Two scissor blades, each 4.5 mm thick, meet at a shear plane, which is the datum here. The moving one has an 8 mm bore and must turn freely on this part. The fixed one is threaded M8 x 1. Outside the moving blade sits a curved spring washer, 8.2 x 12 x 0.5 mm, which presses the edges together when held to a gap of 0.52 mm. Outside the fixed blade come an M6 washer, 1.6 mm thick with a 6.4 mm hole, and an M6 nut 5.2 mm high.

The fitter sets the gap by turning this part, then holds it still while tightening the nut. A cut loads the pivot sideways with about 540 N, and the blow when a hard cut breaks through reaches an estimated 1,800 N. The joint is oiled. Plan on 1,200 a year.

The worst place is the thread where it enters the fixed blade. The blow acts about 2.3 mm from there, so an M8 x 1 root sees 1,800 x 2.3 / 30.5 mm³ = 136 MPa. Carrying the nut's M6 that far in would nearly triple it. The bolt therefore keeps M8 x 1 through the fixed blade and steps down to M6 only 0.4 mm short of the washer.

It is turned from 42CrMo4. The journal is induction-hardened and ground to 7.96 mm, which gives 0.04 mm of play in the bore. A round neck under the flange lets the grinding wheel run out without a sharp corner.

The flange, 11.5 mm across and 1.5 mm thick, backs the spring washer, so a cut cannot force the blades far apart. Two flats, 6 mm across, let a spanner set the gap and hold it while the nut is tightened.

CAD program (FreeCAD, mm):

```python
"""Pivot bolt. Stepped, flanged bolt with two flats; the flange bears on z = 0.

The blades' shear plane is z = -5.02, and the nut's end points toward -z.
"""

import math

import FreeCAD as App
import Part
from FreeCAD import Vector

LEAD_IN = 0.5
ROOT_R = 0.5  # inside corners of hardened pieces
M6 = (6, 1)
PIVOT_THREAD = (8, 1)  # in the fixed blade, where the bolt bends most
RUNNING_PLAY = 0.04
PIVOT_D = PIVOT_THREAD[0]
BLADE_T = 4.5
BOLT_HEAD_D, BOLT_HEAD_L, BOLT_AF, BOLT_FLAT_L = 9, 6.4, 6, 3.5
BOLT_FLANGE_D, BOLT_FLANGE_L = 11.5, 1.5
BOLT_L, BOLT_JOURNAL_L, BOLT_NECK_D = 16.5, BLADE_T, 7.4
BOLT_STEP_L = 9.1


def polyline(points):
    """Edges through (radius, z) points."""
    return Part.makePolygon([Vector(r, 0, z) for r, z in points]).Edges


journal_r = (PIVOT_D - RUNNING_PLAY) / 2
stud_r, thread_r, head_r, flange_r = M6[0] / 2, PIVOT_THREAD[0] / 2, BOLT_HEAD_D / 2, BOLT_FLANGE_D / 2
neck_r = BOLT_NECK_D / 2
neck_z = -ROOT_R - math.sqrt(ROOT_R**2 - (neck_r + ROOT_R - journal_r)**2)

shank = polyline([
    (0, -BOLT_L), (stud_r - LEAD_IN, -BOLT_L), (stud_r, LEAD_IN - BOLT_L), (stud_r, -BOLT_STEP_L),
    (thread_r - LEAD_IN, -BOLT_STEP_L), (thread_r, LEAD_IN - BOLT_STEP_L), (thread_r, -BOLT_JOURNAL_L),
    (journal_r, -BOLT_JOURNAL_L), (journal_r, neck_z)])
# Round neck under the flange, where the grinding wheel runs out
neck = Part.Arc(Vector(journal_r, 0, neck_z), Vector(neck_r, 0, -ROOT_R), Vector(neck_r + ROOT_R, 0, 0)).toShape()
head = polyline([
    (neck_r + ROOT_R, 0), (flange_r, 0), (flange_r, BOLT_FLANGE_L - LEAD_IN),
    (flange_r - LEAD_IN, BOLT_FLANGE_L), (head_r, BOLT_FLANGE_L), (head_r, BOLT_HEAD_L - LEAD_IN),
    (head_r - LEAD_IN, BOLT_HEAD_L), (0, BOLT_HEAD_L), (0, -BOLT_L)])
section = Part.Face(Part.Wire(shank + [neck] + head))
bolt = section.revolve(Vector(0, 0, 0), Vector(0, 0, 1), 360)

for side in (1, -1):
    y = side * (BOLT_AF + BOLT_HEAD_D) / 2
    corner = Vector(-BOLT_HEAD_D / 2, y - BOLT_HEAD_D / 2, BOLT_HEAD_L - BOLT_FLAT_L)
    bolt = bolt.cut(Part.makeBox(BOLT_HEAD_D, BOLT_HEAD_D, BOLT_FLAT_L, corner))

result = bolt.removeSplitter()
Part.show(result)
```
